The latch of a laboratory pump is a rod with an eye, which swings on top of a fixed post. Needed is the part that joins the two.
- Post: 6 mm diameter, flat top, M3 thread on its axis. Another screw comes up from below and ends 5.8 mm under the top.
- Eye: 4 mm thick, 4 mm bore, 7 mm wide, lying on the post's top.
- The eye has to swing freely through 136°, however hard this part is tightened, with little rattle.
- The rod pulls sideways with up to 33 N at the eye's mid-height.
- It is fitted from above with a hand tool and must come out again for service.
- The surroundings are wiped with ethanol.
- Quantity: 5,000 a year.

The eye must stay free when the screw is tight, so this is a shoulder screw. A journal 4.1 mm long bottoms on the post and leaves the 4 mm eye 0.1 mm of height. Its 3.95 mm diameter gives 0.05 mm of play in the bore.

I turn it from 303 stainless bar. The M3 stud is 5 mm long, which stops 0.8 mm short of the screw from below. A relief, 2.3 mm across and 1.3 mm long, lets the thread finish clear of the shoulder, so the journal seats flat. That is the weakest section. Even if the shoulder gave no support, 33 N at 3.35 mm from its far end would bend it at about 93 MPa, which 303 bears.

The head is 6.5 mm across and keeps the eye down. Its hexagon socket, 2.5 mm across flats, is drilled first and then broached, with 0.4 mm of extra depth for the chips.

The part in build123d (millimetres):

```python
"""Eye screw. The shoulder that bears on the post lies at z = 0."""

from build123d import *

UP = (Align.CENTER, Align.CENTER, Align.MIN)
DOWN = (Align.CENTER, Align.CENTER, Align.MAX)
M3 = 3
HEAD_D, HEAD_L, KEY_AF, KEY_DEEP = 6.5, 3.5, 2.5, 2
KEY_DRILL, CHIP_ROOM = 2.45, 0.4
JOURNAL_D, JOURNAL_L, STUD_L, RELIEF_D, RELIEF_L = 3.95, 4.1, 5, 2.3, 1.3

top = JOURNAL_L + HEAD_L
with BuildPart() as screw:
    with Locations((0, 0, -STUD_L)):
        Cylinder(M3 / 2, STUD_L - RELIEF_L, align=UP)
    chamfer(screw.edges().sort_by(Axis.Z)[0], 0.35)
    Cylinder(RELIEF_D / 2, RELIEF_L, align=DOWN)
    Cylinder(JOURNAL_D / 2, JOURNAL_L, align=UP)
    with Locations((0, 0, JOURNAL_L)):
        Cylinder(HEAD_D / 2, HEAD_L, align=UP)
    chamfer(screw.edges().sort_by(Axis.Z)[-1], 0.2)
    with BuildSketch(Plane.XY.offset(top)):
        RegularPolygon(KEY_AF / 2, 6, major_radius=False)
    extrude(amount=-KEY_DEEP, mode=Mode.SUBTRACT)
    with Locations((0, 0, top)):
        Hole(KEY_DRILL / 2, KEY_DEEP + CHIP_ROOM)

result = screw.part
```
